An air cylinder's bore runs right through its housing; this piece shuts the rear end and backs the rear stop. Measure inward from its outer face.

- Seat in the housing: 26 mm across to 3.8 mm, then a 30° cone to the 25 mm bore.
- A DIN 472 26 x 1.2 retaining ring bears on the outer face.
- Sealing is by an O-ring, 23.5 x 1.5 mm.
- It holds a urethane stop ring, 18.9 mm across and 3 mm thick, with a bead 19.8 mm across and 0.75 mm high at its base. The free face must lie at 6 mm and stand 1.5 mm proud.
- Pressure reaches 10 bar. The piston's landing adds an estimated peak of 3.2 kN.
- Twenty thousand a year, for -10 to 60 °C.

Every millimetre here lengthens the cylinder, so the cover is only 4.5 mm thick. Within that it holds an O-ring groove from outside and a 1.5 mm deep pocket from inside, with a 3 mm web left across the middle.

The pocket opens at 19 mm and widens to 20 mm at its floor, where the stop ring's bead snaps in. The groove root of 23.6 mm squeezes the O-ring cord by 20%.

The land outside the groove passes the load to the retaining ring. At 10 bar the pressure over the 26 mm seat puts 531 N on top of the landing's 3,200 N. The land is 1.4 mm thick, and 3,731 / (π × 23.6 × 1.4) = 36 MPa in shear suits 6061-T6. The inner edge is coned to match the step in the housing.

Seat, groove and pocket are turned in one chucking from bar, so the sealing diameters run true. The outer face is turned in a second, and the cover is chromated.

The part in CadQuery (millimetres):

```python
"""Head cover. Rear cover. z = 0 is the outer face."""

from math import radians, tan
import cadquery as cq

BORE = 25
LEAD_ANGLE = 30  # lead-ins for seals, from the axis
CHAMFER = 0.3
SEAT_D = 26
COVER_PLAY = 0.06
COVER_D = SEAT_D - COVER_PLAY
STEP_L = (SEAT_D - BORE) / 2 / tan(radians(LEAD_ANGLE))  # the cone between seat and bore
HEAD_L = 4.5
GASKET_GROOVE_D, GASKET_GROOVE_W = 23.6, 2
HEAD_GASKET_AT = 1.4
POCKET_D, POCKET_DEPTH, UNDERCUT_D, UNDERCUT_W = 19, 1.5, 20, 0.8  # holds a bumper


def round_piece(points):
    """A round piece, from its (radius, z) corners."""
    return cq.Workplane("XZ").polyline(points).close().revolve(360, (0, 0, 0), (0, 1, 0))


def groove(root_d, outer_d, at, width):
    """The ring that cuts a groove that starts at z = at."""
    return cq.Workplane("XY", origin=(0, 0, at)).circle(outer_d / 2).circle(root_d / 2).extrude(width)


def bumper_pocket(face_z):
    """The undercut pocket in a cover's inner face."""
    r, floor = POCKET_D / 2, face_z - POCKET_DEPTH
    return round_piece([(0, floor), (UNDERCUT_D / 2, floor), (UNDERCUT_D / 2, floor + UNDERCUT_W), (r, floor + UNDERCUT_W),
                        (r, face_z - CHAMFER), (r + CHAMFER, face_z), (0, face_z)])


def cover_flange(length):
    """(Radius, z) corners of a cover's flange; its cone matches the step in the body."""
    r = COVER_D / 2
    return [(0, 0), (r - CHAMFER, 0), (r, CHAMFER), (r, length - STEP_L), (r - (SEAT_D - BORE) / 2, length)]


result = (
    round_piece([*cover_flange(HEAD_L), (0, HEAD_L)])
    .cut(groove(GASKET_GROOVE_D, SEAT_D, HEAD_GASKET_AT, GASKET_GROOVE_W))
    .cut(bumper_pocket(HEAD_L))
)
```
